Heights are from the machine's plate, radii from the motor's axis.
- Job: holds a servo motor's bearing, stator and encoder on the plate, and passes 22 W of heat to it. 300 a year, 0.5 kg at most.
- Plate: four M6 on a 128 mm circle; 4 mm dowels at (32, 50) and (-32, -50).
- Bearing: 55 mm outside, from 11.5 to 21.5, clamped from below by eight M3 on 64 mm. 770 N downward.
- Stator's ring: seat at 18.5, bore 97 H7, four M3 on 102 mm. Core starts at 24.7; coil leads reach 18.3 between 71 and 93 mm diameter.
- Encoder disc: 80 mm, top at 5.8. Its read head spans radii 36.5 to 45, is 12 wide and reaches 14.3; its ears, 25.5 across and out to 45.8, seat at 11.7 on two M2.5, 20 apart on a line 43 from the axis. It must slide 4 mm outward past the disc.
- Underside: 106 mm cover, four M3 on 95 mm. One side: connector box, M3 at (±28, 15.5); earth screw, M3 at (-34, 18.5). The motor's leads pass into the box at (-17, 13.3), the encoder's at (17, 13.3).

The mass limit rules out steel: about 0.14 litres weighs 0.38 kg in aluminium and 1.1 kg in steel. At 300 a year I mill it from 6061-T6 plate, 112 mm square and 24.4 high with its pilot, and nickel-plate it.

The bearing's seat is 9.8 mm deep, so the ring stands 0.2 proud and the clamp really presses it. A 2.5 mm lip stops it above. The pilot is 96.92 mm across and ends at 24.4, 0.3 below the core, so the stator rests on its ring and not here.

A moat with its floor at 16.5 clears the coil leads by 1.8 mm. The read head gets two pockets from below, 28 wide for the ears and 16 for the body. Both run out to radius 50.5, while the ears need 49.8 when the head slides clear. A 1.2 mm floor parts the deeper one from the winding. Pocket corners are 3.5 mm in radius, for the cutter.

The model, in CadQuery:

```python
"""Base."""

from math import cos, radians, sin, tan
import cadquery as cq

PITCH = {2: 0.4, 2.5: 0.45, 3: 0.5, 4: 0.7, 5: 0.8}
DRILL_POINT, REAM_STOCK, REAM_ROOM = 140, 0.2, 1
EDGE = 0.4
BASE_W, BASE_H, BASE_CORNER = 112, 22, 4
MOUNT_CIRCLE, MOUNT_D = 128, 7  # four M6 bolts of the machine
DOWEL_HOLES, DOWEL_D, DOWEL_DEPTH = [(32, 50), (-32, -50)], 4, 6  # for two ISO 8734 pins of the machine
RECESS_D, RING_Z = 114, 18.5
PILOT_D, PILOT_PLAY = 97, 0.08
MOAT_OD, MOAT_ID, MOAT_Z, SHELF_Z = 94, 70, 16.5, 19.5  # room for the coil ends
CAVITY_D, LIP_D, LIP_T, BOSS_D = 82.6, 47, 2.5, 60
COVER_SEAT_D = 107
COVER_SEAT = 2.8
COVER_CIRCLE = 95
WELL_ANGLE, WELL_R, WELL_TOP = 22.5, 43, 15.3  # place of the read head, walled off from the winding
BAY, WELL, POCKET_R = (15, 28), (15, 16), 3.5  # pockets in which its ears and body slide clear of the disc
SUMP_D, SUMP_R, SUMP_Z = 11.5, (MOAT_OD + MOAT_ID) / 4, 12.7  # where the motor leads turn
LEAD_Y, LEAD_Z, LEAD_WINDOW, LEAD_DEPTHS = 17, 13.3, (14, 8), (15, 9)  # they pass the motor's and the encoder's plug
TAP_DEPTH, EARTH_DEPTH = 8, 6.5  # the earth screw's hole ends short of the ring's recess
BEARING_OD = 55
BEARING_B = 10
BEARING_Z = 11.5
PINCH = 0.2  # the seat is this much shallower than the ring, which may come 0.1 narrow
CAVITY_Z, LIP_Z = BEARING_Z + PINCH, BEARING_Z + BEARING_B
OUTER_CIRCLE = 64
OUTER_SCREWS = 8
TIE_CIRCLE = 102
CORE_Z = 24.7
PILOT_TOP = CORE_Z - 0.3  # the base's pilot is a shoulder under the core
EAR_X = 43
EAR_Y = 10
BOX_Z = 5
BOX_HOLES = [(-28, 10.5), (28, 10.5)]
EARTH_HOLE = (-34, 13.5)


def polar(r, angle):
    return r * cos(radians(angle)), r * sin(radians(angle))


def circle_of(d, count, start=0):
    return [polar(d / 2, start + 360 * i / count) for i in range(count)]


def at(points, z):
    return [(x, y, z) for x, y in points]


MOUNT_HOLES = circle_of(MOUNT_CIRCLE, 4, 45)
TIE_HOLES = circle_of(TIE_CIRCLE, 4)
COVER_HOLES = circle_of(COVER_CIRCLE, 4, 45)
OUTER_HOLES = circle_of(OUTER_CIRCLE, OUTER_SCREWS)
READER_HOLES = [(EAR_X, y) for y in (-EAR_Y, EAR_Y)]  # before the turn by WELL_ANGLE
*SIDE_HOLES, EARTH_TAP = [(BASE_W / 2, y, BOX_Z + z) for y, z in (*BOX_HOLES, EARTH_HOLE)]
LEAD_WINDOWS = list(zip((-LEAD_Y, LEAD_Y), LEAD_DEPTHS))


def cylinders(d, z, height, points=((0, 0),)):
    return cq.Workplane("XY", origin=(0, 0, z)).pushPoints(points).circle(d / 2).extrude(height)


def drilled(d, depth, drill_d, drill_depth):
    """A blind hole with its deeper drill hole and drill point, from z = 0 down."""
    point = drill_d / 2 / tan(radians(DRILL_POINT / 2))
    return (
        cq.Workplane("XZ")
        .polyline([
            (0, 0),
            (d / 2, 0),
            (d / 2, -depth),
            (drill_d / 2, -depth),
            (drill_d / 2, -drill_depth),
            (0, -drill_depth - point),
        ])
        .close()
        .revolve(360, (0, 0, 0), (0, 1, 0))
    )


def tapped(size, depth):
    """A blind thread, drilled two pitches deeper."""
    return drilled(size, depth, size - PITCH[size], depth + 2 * PITCH[size])


def reamed(d, depth):
    """A blind dowel hole, drilled a little deeper."""
    return drilled(d, depth, d - REAM_STOCK, depth + REAM_ROOM)


def from_below(hole):
    return hole.rotate((0, 0, 0), (1, 0, 0), 180)


def from_side(hole):
    return hole.rotate((0, 0, 0), (0, 1, 0), 90)


base = (
    cq.Workplane("XY")
    .box(BASE_W, BASE_W, BASE_H, centered=(True, True, False))
    .edges("|Z")
    .chamfer(BASE_CORNER)
    .faces("<Z or >Z")
    .edges()
    .chamfer(EDGE)
    .cut(cylinders(RECESS_D, RING_Z, BASE_H))
    .union(cylinders(PILOT_D - PILOT_PLAY, 0, PILOT_TOP))
    .cut(cylinders(MOAT_OD, LIP_Z + LIP_T, BASE_H))
)
for inside, floor in ((BOSS_D, SHELF_Z), (MOAT_ID, MOAT_Z)):
    moat = cq.Workplane("XY", origin=(0, 0, floor)).circle(MOAT_OD / 2).circle(inside / 2).extrude(BASE_H)
    base = base.cut(moat)
for d, depth in ((COVER_SEAT_D, COVER_SEAT), (CAVITY_D, CAVITY_Z), (BEARING_OD, LIP_Z), (LIP_D, PILOT_TOP)):
    base = base.cut(cylinders(d, 0, depth))
for d, z in ((PILOT_D - PILOT_PLAY, PILOT_TOP), (BEARING_OD, CAVITY_Z)):
    base = (
        base.edges("%CIRCLE")
        .filter(lambda e: abs(e.radius() - d / 2) < 1e-3 and abs(e.Center().z - z) < 1e-3)
        .chamfer(EDGE)
    )

for size, depth in ((BAY, CAVITY_Z), (WELL, WELL_TOP)):
    pocket = (
        cq.Workplane("XY")
        .box(*size, depth, centered=(True, True, False))
        .edges("|Z")
        .fillet(POCKET_R)
        .translate((WELL_R, 0, 0))
        .rotate((0, 0, 0), (0, 0, 1), WELL_ANGLE)
    )
    base = base.cut(pocket)
base = base.cut(cylinders(SUMP_D, SUMP_Z, MOAT_Z - SUMP_Z, [polar(SUMP_R, -WELL_ANGLE)]))

base = base.cut(cylinders(MOUNT_D, 0, BASE_H, MOUNT_HOLES))
thread = tapped(3, TAP_DEPTH)
for hole, places in (
    (from_below(reamed(DOWEL_D, DOWEL_DEPTH)), at(DOWEL_HOLES, 0)),
    (thread, at(TIE_HOLES, RING_Z)),
    (from_below(thread), at(COVER_HOLES, COVER_SEAT)),
    (from_side(thread), SIDE_HOLES),
    (from_side(tapped(3, EARTH_DEPTH)), [EARTH_TAP]),
):
    for place in places:
        base = base.cut(hole.translate(place))
base = base.cut(cylinders(3, CAVITY_Z, SHELF_Z - CAVITY_Z, OUTER_HOLES))
base = base.cut(
    cylinders(2.5, CAVITY_Z, MOAT_Z - CAVITY_Z, READER_HOLES).rotate((0, 0, 0), (0, 0, 1), WELL_ANGLE)
)

for y, depth in LEAD_WINDOWS:
    window = (
        cq.Workplane("XY")
        .box(depth, *LEAD_WINDOW)
        .edges("|X")
        .fillet(POCKET_R)
        .translate((BASE_W / 2 - depth / 2, y, LEAD_Z))
    )
    base = base.cut(window)

result = base
```
